- Holds the left end of a robot arm's elbow shaft in the upper arm's resin wall. Its outer end shows.
- Datum: outer face of the elbow bearing's inner ring, z 0, outward positive, on the elbow axis.
- Bearing 6 × 10 × 3: inner ring about 7.3 mm outside; the outer ring's face starts at 8.7 mm and turns with the forearm, whose flat side is also at z 0.
- Shaft: Ø5.98, ending at z 2.9, with an M2 thread in its end. Tightening that thread must clamp the inner ring, and with it that of a second bearing further in on the shaft, with about 500 N.
- Upper arm's wall: z 0.5 to 6.5. A levelling rod passes 11.5 mm from the axis inside it, so keep within Ø18.
- Radial load: up to 30 N in use, and about 200 N when a motor stalls on the forearm's end stop.
- Quantity: 300 a year.

The clamp force has to pass from screw to bearing through metal, because resin would creep and let it go. So the hub is turned from aluminium 6061-T6, with the shaft's seat and the face on the bearing cut in one set-up to be square.

A nose of 7.8 mm, 0.8 mm long, touches the inner ring and stays inside the outer ring's 8.7 mm. It also holds the wider body 0.8 mm off the turning forearm. The 6 mm bore is 3.1 mm deep, so the shaft ends 0.2 mm short of its floor and the screw pulls on the rings, not on the bore. A 1.2 mm web carries the screw's head.

The 16 mm body is bonded in the wall over 3.7 mm and spreads the 200 N to 200 / (16 × 3.7) = 3.4 MPa, before tipping. An outer boss of 8.6 mm locates it in a sized hole, ends flush with the arm and is painted white. The M2 head sits in a counterbore 2.2 mm deep.

The part in CadQuery (millimetres):

```python
"""Elbow hub. Carries the elbow's shaft in the upper arm; its screw clamps both inner rings through metal only. Its inner face is on z = 0."""

import cadquery as cq

WALL = 2
UPPER_HALF = 29.5
FORE_HALF = 23
M2 = (2.4, 4.2, 3, 3)
MF106 = (6, 10, 3)
NOSE_D = 7.8
ELBOW_DISC_D, ELBOW_HUB_D, ELBOW_HUB_Y, ELBOW_BORE_Y = 8.6, 16, 23.8, 26.1
DISC_SINK = 2.2
LEAD = 0.3


z = lambda y: y - FORE_HALF
hub = (
    cq.Workplane("XY", origin=(0, 0, z(ELBOW_HUB_Y)))
    .circle(ELBOW_HUB_D / 2)
    .extrude(UPPER_HALF - WALL - ELBOW_HUB_Y)
    .faces(">Z").edges().chamfer(LEAD)
    .faces(">Z").workplane()
    .circle(ELBOW_DISC_D / 2)
    .extrude(WALL)
    .faces(">Z").edges().chamfer(LEAD)
    .faces("<Z").workplane()
    .circle(NOSE_D / 2)
    .extrude(z(ELBOW_HUB_Y))
    .faces("<Z").workplane()
    .hole(MF106[0], z(ELBOW_BORE_Y))
    .faces("<Z").edges(cq.selectors.RadiusNthSelector(0)).chamfer(LEAD)
    .faces(">Z").workplane()
    .cboreHole(M2[0], M2[1], DISC_SINK)
)

result = hub
```
